The thigh of a toy robot's leg is a plain black box with screw heads in its right side. It needs a red armour-like cover on that side that also closes over half of the thigh's top, where a cover from the other side meets it.

Datum: the thigh's lift axis and mid-plane; outward, up, sideways.
- Thigh side face: 10 mm from the mid-plane.
- Two 1.65 mm pilot holes for 2 mm thread-forming screws, 5.5 mm deep and open at the far end, at (29, -6) and (51, -6).
- These screws: 6 mm long under the head, of which the last 1.6 mm is point; head 3.8 mm across.
- Inside the thigh a link moves, up to 1.8 mm from the mid-plane.
- Screw heads to hide at (40, -6) and (60, -3).
- Thigh top: rises from 17.7 mm at 44 mm outward to 18.9 mm at 64 mm.
- Room: from 15 to 75 mm outward at the side, but only to 66 mm above the thigh, where the shin swings; up to 20 mm sideways.
- Soft discs of 1 g strike it at 11 m/s, and children drop the robot.
- 600,000 a year, coloured through.

This is a visible skin that takes knocks, so I use red ABS: tough, glossy from the mould and in need of no paint. At this number it is injection moulded, with everything drawn sideways, away from the thigh.

A flat plate lies 0.2 mm off the thigh. From it a hollow bulge with a 1.5 mm wall rises to 16 mm from the mid-plane, and a raised tongue adds 0.8 mm. The bulge gives the armoured look without a thick section that would sink. Together they cover both screw heads, and the plate ends 69 mm out, clear of the knee.

The roof runs from 44 to 64 mm outward and stops 0.05 mm short of the mid-plane, where it meets the opposite cover. Its ends lean by 4 degrees, so the mould can shut on them.

Two posts inside the bulge reach down to the thigh face. Each has a 4.3 mm recess that puts the screw's head 1.8 mm above the thigh, which leaves 4.2 mm of the screw in the pilot: 2.6 mm of full thread and the 1.6 mm point. That is too short for a cover that takes knocks: in plastic a thread should hold over two diameters, here 4 mm. The screws must therefore be 8 mm long, with the same head and point. That gives 8 - 1.8 - 1.6 = 4.6 mm of full thread, and the tip comes 0.7 mm out of the pilot's open end, still 2 mm clear of the link.

CAD program (build123d, mm):

```python
"""Short right cover."""

import math
from functools import cache
from build123d import *

DRAFT, DEEP_DRAFT = 1.0, 0.6  # degrees on short and on long faces
SHUT = 4  # degrees on the edges of notches and windows, along which a mould's halves shut on each other
WALL, COVE = 1.5, 0.8  # and the radius of the inside corners between walls
CLEAR = 2.3
RECESS = 4.3
RECESS_BOSS = 6.7
THIGH_HALF = 10
COVER_SCREWS = [(29, -6), (51, -6)]
COVER_SEAT_Z, COVER_HALF, BULGE_HALF = 10.2, 11.8, 16
COVERS = {
    "long": dict(plate=[(16, -15, 5), (49, -15.5, 3), (55, -11, 3), (68, -10, 3), (74.5, 13, 5), (70, 19.3, 2), (36, 19.3, 2), (32, 15, 2), (25, 14, 5), (15, 0, 9)],
                 bulge=[(15.4, -15.6, 5), (50, -16, 3), (55, -12, 3), (62, -11, 3), (62, 11, 4), (53, 19.8, 4), (37, 19.8, 3), (32, 15.6, 3), (24.5, 14.6, 5), (14.4, 0, 9)], roof=(37, 64)),
    "short": dict(plate=[(26, -12, 5), (51, -12.5, 3), (56, -8.5, 3), (68, -8, 3), (69, 19.3, 2), (44, 19.3, 2), (39, 15, 2), (25, 14, 6)],
                  bulge=[(23.4, -12.6, 5), (52, -13, 3), (56, -9.5, 3), (63, -9, 3), (63, 13, 4), (57, 19.8, 4), (44, 19.8, 3), (39, 15.6, 3), (23.4, 14.6, 6)], roof=(44, 64)),
}
TONGUE_X, ROOF_BAND = 40, 5  # the raised tongue on a thigh cover, and the half width of the band on its roof


def taper(length, draft=DRAFT):
    return abs(length) * math.tan(math.radians(draft))


def oblong(x0, y0, x1, y1, r=0):
    return [(x0, y0, r), (x1, y0, r), (x1, y1, r), (x0, y1, r)]


def contour(corners, z=0, inset=0, least=0):
    """The closed outline through corners (x, y, radius), moved inward by inset; outer corners have a radius of least or more."""
    if sum(a[0] * b[1] - a[1] * b[0] for a, b in zip(corners, corners[1:] + corners[:1])) < 0:
        corners = corners[::-1]
    count, points = len(corners), [Vector(c[0], c[1], z) for c in corners]
    ways = [(points[(k + 1) % count] - points[k]) for k in range(count)]
    units = [w.normalized() for w in ways]
    bends = [math.atan2(units[k - 1].cross(units[k]).Z, units[k - 1].dot(units[k])) for k in range(count)]
    radii = [max(c[2] if len(c) > 2 else 0, least * (b > 0)) for c, b in zip(corners, bends)]
    legs = [r * math.tan(abs(b) / 2) for r, b in zip(radii, bends)]
    room = [min(1, (ways[k].length - 0.1) / max(legs[k] + legs[(k + 1) % count], 1e-9)) for k in range(count)]
    runs = []
    for k, bend in enumerate(bends):
        before, after = units[k - 1], units[k]
        inward = (Vector(-before.Y, before.X) + Vector(-after.Y, after.X)).normalized()
        corner = points[k] + inward * (inset / math.cos(bend / 2))
        r = radii[k] and max(radii[k] * min(room[k - 1], room[k]) - math.copysign(1, bend) * inset, 0.2)
        leg, sag = r * math.tan(abs(bend) / 2), math.copysign(r / math.cos(bend / 2) - r, bend)
        runs.append((corner - before * leg, corner + inward * sag, corner + after * leg) if r else (corner,))
    edges = []
    for run, following in zip(runs, runs[1:] + runs[:1]):
        edges += [Edge.make_three_point_arc(*run)] if len(run) == 3 else []
        edges.append(Edge.make_line(run[-1], following[0]))
    return Wire(edges)


def end_rounded(solid, z, radius):
    return solid.fillet(radius, [e for e in solid.edges() if all(abs((e @ t).Z - z) < 1e-4 for t in (0, 0.4, 1))]) if radius else solid


def footed(solid, z):
    """A post or rib, with its foot rounded into the face at this height."""
    if z is None:
        return solid
    box = solid.bounding_box()
    ground = slab(oblong(box.min.X - 3, box.min.Y - 3, box.max.X + 3, box.max.Y + 3), z, z + math.copysign(9, z - box.center().Z), 0)
    both = (solid + ground).solid()
    roots = [e for wire in both.faces().filter_by(Plane.XY).sort_by_distance((box.min.X - 2, box.min.Y - 2, z))[0].inner_wires() for e in wire.edges()]
    return (both.fillet(COVE, roots) - ground).solid()


def slab(corners, z0, z1, draft=DRAFT, edge=0, inset=0, on=Plane.XY, foot=None):
    """An outline drawn out from z0 to z1, narrowing by its draft; edge rounds the far rim, and foot is the height of the face that it is rounded into."""
    lean = taper(z1 - z0, draft)
    least = edge and edge + inset + lean + 0.15
    return on * footed(end_rounded(Solid.make_loft([contour(corners, z0, inset, least), contour(corners, z1, inset + lean, least)], ruled=True), z1, edge), foot)


def stub(at, d, z0, z1, draft=DRAFT, edge=0, on=Plane.XY, foot=None):
    """A round pin from z0 to z1, narrowing by its draft."""
    base = Plane((*at, z0), x_dir=(0.6, 0.8, 0), z_dir=(0, 0, z1 - z0))
    solid = Solid.make_cone(d / 2, d / 2 - taper(z1 - z0, draft), abs(z1 - z0), base) if draft else Solid.make_cylinder(d / 2, abs(z1 - z0), base)
    return on * footed(end_rounded(solid, z1, edge), foot)


def pad(*outline, **how):
    add(slab(*outline, **how))


def posts(places, *size, **how):
    add([stub(at, *size, **how) for at in places])


def holes(places, *size, **how):
    add([stub(at, *size, **how) for at in places], mode=Mode.SUBTRACT)


def cut(*solids):
    add(list(solids), mode=Mode.SUBTRACT)


def screw_seats(places, face, seat, under, draft=DEEP_DRAFT, on=Plane.XY):
    """A recess for a screw's head from face down to seat, and its clearance hole on to under."""
    way = math.copysign(1, face - seat)
    holes(places, RECESS, seat, face + way, -draft, on=on)
    holes(places, CLEAR, seat, under - way * 0.1, 0, on=on)


def thigh_cover_bulge(kind, wall=0.0):
    return slab(COVERS[kind]["bulge"], COVER_SEAT_Z - wall / 10, BULGE_HALF - wall, 24, edge=1.4 - wall / 2, inset=wall * 1.05)


@cache
def thigh_cover(kind):
    shape, roof_y = COVERS[kind], 19.3
    low = shape["bulge"][0][1]
    seat = COVER_SEAT_Z + 1.6
    with BuildPart() as cover:
        pad(shape["plate"], COVER_SEAT_Z, COVER_HALF, 8)
        add(thigh_cover_bulge(kind))
        pad([(TONGUE_X - 6, low + 2.9, 0.5), (TONGUE_X + 6, low + 2.9, 0.5), (TONGUE_X + 4.6, 8, 4.4), (TONGUE_X - 4.6, 8, 4.4)], BULGE_HALF - 0.6, BULGE_HALF + 0.8, 20)
        start, end = shape["roof"]
        strip = lambda low, high, more, r: [(start - more, roof_y + low, r), (end + more, roof_y + low + 0.7, r), (end + more, roof_y + high + 0.8, r), (start - more, roof_y + high, r)]
        roof = slab(strip(-0.9, 2, 0, 0), COVER_SEAT_Z, 0.05) & slab(oblong(start, 0, end, 30), COVER_SEAT_Z, 0, SHUT)  # its ends lean
        add(roof - slab(strip(1, 4, 1, 0), 0, COVER_SEAT_Z, -DEEP_DRAFT))  # it meets the other cover's
        pad(strip(-0.9, 0.55, 0, 0), COVER_SEAT_Z, COVER_SEAT_Z + 1.4, 8)
        pad(strip(0, 1.7, -1.5, 0.5), 0.05, ROOF_BAND, 3)  # with a raised band along it
        cut(thigh_cover_bulge(kind, WALL))
        posts(COVER_SCREWS, RECESS_BOSS, BULGE_HALF - WALL + 0.2, THIGH_HALF)
        screw_seats(COVER_SCREWS, BULGE_HALF + 1, seat, THIGH_HALF)
    return cover.part


result = thigh_cover('short')
```
